A round post, 52 mm across, holds one end of a curved beam about 200 mm above an aluminium deck. This foot joins the post to the deck. The beam's far end is bolted elsewhere, so the fitter must be able to turn the post by at least 6 degrees in all before tightening.

From the post's axis, the deck has two M5 threads, 10 mm deep, at radius 50 mm, at -10 and 146 degrees. The post's lower end has two M6 threads, 12 mm deep, at radius 13 mm, at 74 and 254 degrees. The foot must lie flat on the deck. People lean on the beam with up to 50 N from any side. Room on the deck: 121 mm across, centred on the post. One per station, 50 stations a year.

Turning the post means turning its foot, so the deck screws run in slots. The flange is turned from a 6061 slice, 118 mm across, and three arc slots, each 44 degrees long, are milled at radius 50 mm. With the deck's two threads they allow -6 to +2 degrees, 8 in all. The third slot stays free.

The slots are stepped: 5.5 mm wide below and 10.5 mm above, so the screw heads sit 3 mm above the deck on a 7 mm rim.

Under the post the flange rises to 11 mm over an 80 mm step. The two M6 screws come from below, and their countersunk heads leave over 7 mm of metal above them and a flat underside.

Leaning gives 50 N × 200 mm = 10 N m. The nearest rim lies about 49 mm from the line of the two screws, so they share some 200 N.

The model, in build123d:

```python
"""Post flange."""

from functools import cache
from math import cos, radians, sin
from build123d import *

UP = (0, 0, 1)
CENTRE = (0, 0)


def polar(radius, angle, about=CENTRE):
    return about[0] + radius * cos(radians(angle)), about[1] + radius * sin(radians(angle))


def circle(diameter, count, first=0, about=CENTRE):
    return [polar(diameter / 2, first + 360 * k / count, about) for k in range(count)]


CLEARANCE = {2.5: 2.9, 3: 3.4, 4: 4.5, 5: 5.5, 6: 6.6, 8: 9}
SUNK_HEAD = 2.24  # ISO 10642: head over thread diameter
GOLD_POST_TURN = 29
FLANGE_D, FLANGE_T, FLANGE_STEP_D, FLANGE_H, FLANGE_PCD, FLANGE_SEAT = 118, 7, 80, 11, 100, 3
FLANGE_SLOTS = (10, 130, 250)
FLANGE_SLOT_ARC = 44
POST_SCREWS = circle(26, 2, 45)


def arc_slot(width, radius, middle, sweep, about=CENTRE):
    with BuildSketch() as sketch:
        SlotArc(Edge.make_three_point_arc(*(polar(radius, middle + k * sweep / 2, about) for k in (-1, 0, 1))), width)
    return sketch.sketch


def outline(corners):
    """A polygon of (x, y) or (x, y, corner radius)."""
    with BuildSketch() as sketch:
        with BuildLine():
            Polyline(*(corner[:2] for corner in corners), close=True)
        make_face()
        for x, y, radius in (corner for corner in corners if corner[2:] > (0,)):
            fillet(sketch.vertices().sort_by_distance((x, y))[0], radius)
    return sketch.sketch


def pad(sketch, start, end, plane=Plane.XY, mode=Mode.ADD):
    extrude(plane.offset(start) * sketch, amount=end - start, dir=plane.z_dir, mode=mode)


def pocket(sketch, start, end, plane=Plane.XY):
    pad(sketch, start, end, plane, Mode.SUBTRACT)


def turned(corners, about=CENTRE, mode=Mode.ADD):
    """Revolves an outline of (radius, z) about an upright axis."""
    revolve(Pos(*about) * (Plane.XZ * outline(corners)), Axis((*about, 0), UP), mode=mode)


def at_z(z, spots=(CENTRE,), about=CENTRE):
    return [(about[0] + x, about[1] + y, z) for x, y in spots]


ON_END = (Align.CENTER, Align.CENTER, Align.MIN)


def drilled(diameter, depth, spots, way):
    with Locations(*(Plane(spot, z_dir=way) for spot in spots)):
        Cylinder(diameter / 2, depth, align=ON_END, mode=Mode.SUBTRACT)


def countersunk(size, depth, spots, way, below=0):
    drilled(CLEARANCE[size], depth, spots, way)
    rim = SUNK_HEAD * size / 2 + below
    with Locations(*(Plane(spot, z_dir=way) for spot in spots)):
        Cone(rim, size / 2, rim - size / 2, align=ON_END, mode=Mode.SUBTRACT)


@cache
def make_post_flange():
    rim, step = FLANGE_D / 2, FLANGE_STEP_D / 2
    with BuildPart() as part:
        turned([(0, 0), (rim, 0), (rim, FLANGE_T - 1), (rim - 1, FLANGE_T), (step, FLANGE_T), (step, FLANGE_H - 1), (step - 1, FLANGE_H), (0, FLANGE_H)])
        for angle in FLANGE_SLOTS:  # the post turns in these to aim the beam
            pocket(arc_slot(CLEARANCE[5], FLANGE_PCD / 2, angle, FLANGE_SLOT_ARC), 0, FLANGE_T)
            pocket(arc_slot(10.5, FLANGE_PCD / 2, angle, FLANGE_SLOT_ARC), FLANGE_SEAT, FLANGE_T)
        with Locations(Rot(Z=GOLD_POST_TURN)):
            countersunk(6, FLANGE_H, at_z(0, POST_SCREWS), UP)
    return part.part


result = make_post_flange()
```
